Endwise play of a worm shows up directly as error on a rotary table, so this part must hold the collar of the worm's sleeve against the housing with about 0.01 mm of freedom while still letting it turn by hand. The collar is 92 mm across and 6 mm thick and lies on the housing's flat 156 mm end face, and the 75.94 mm sleeve continues outwards through this part. A dial ring turns close by, leaving a space 140 mm across and 12 mm high from that face; the push is up to 3 kN, oil and coolant are present, and 30 are made a year.

Nobody can turn a recess to 0.01 mm against a collar that varies from sleeve to sleeve. So the ring is turned with a 93 mm recess, and its foot face is ground down until the collar just turns. Each ring then belongs to its sleeve.

It is 124 mm across and 11 mm high, which leaves 1 mm to the dial ring. That is also why the four M6 screws are countersunk: heads standing up would touch. They share 3 kN, 750 N each.

The lip over the collar is 5 mm thick and reaches in to 78 mm, clear of the sleeve by 1 mm all round. Loaded about 4 mm from its root, it bends with only some 10 MPa, so it stays stiff enough for the small play to mean something. C45 turns cleanly and grinds well.

CAD program (OpenSCAD, mm):

```openscad
// Keep ring. z runs outwards along the sleeve's axis from the middle of the table;
// the housing's end face, on which the ring's foot lies, is at z = NOSE_X.

$fn = 180;

CLEAR = 6.6;  // hole for an M6 screw
COUNTERSINK = 13.44;
ECC_D = 76;
// the sleeve's thrust collar, its end play and its keep ring
COLLAR_D = 92;
COLLAR_T = 6;
FLOAT = 0.01;
KEEP_D = 124;
KEEP_T = 11;
NOSE_X = 284;

KEEP_SCREWS_D = 108;
KEEP_SCREWS = 4;
COLLAR_END = NOSE_X + COLLAR_T;
KEEP_END = NOSE_X + KEEP_T;
CHAMFER = 0.5;
eps = 0.01;

// Half section as [radius, station] points, with its chamfers.
KEEP_RING = [
    [(COLLAR_D + 1) / 2, NOSE_X],
    [KEEP_D / 2 - CHAMFER, NOSE_X],
    [KEEP_D / 2, NOSE_X + CHAMFER],
    [KEEP_D / 2, KEEP_END - CHAMFER],
    [KEEP_D / 2 - CHAMFER, KEEP_END],
    [(ECC_D + 2) / 2 + CHAMFER, KEEP_END],
    [(ECC_D + 2) / 2, KEEP_END - CHAMFER],
    [(ECC_D + 2) / 2, COLLAR_END + FLOAT],
    [(COLLAR_D + 1) / 2, COLLAR_END + FLOAT]
];

// Countersunk through hole, down from z = 0.
module hole(d, depth, countersink) {
    translate([0, 0, -depth - eps])
        cylinder(d = d, h = depth + 1);
    // 90 degree countersink, carried on past the face by eps
    translate([0, 0, -countersink / 2])
        cylinder(r1 = 0, r2 = countersink / 2 + eps, h = countersink / 2 + eps);
}

difference() {
    rotate_extrude()
        polygon(KEEP_RING);

    for (k = [0 : KEEP_SCREWS - 1])
        rotate([0, 0, 45 + 360 * k / KEEP_SCREWS])
            translate([KEEP_SCREWS_D / 2, 0, KEEP_END])
                hole(CLEAR, KEEP_T, COUNTERSINK);
}
```
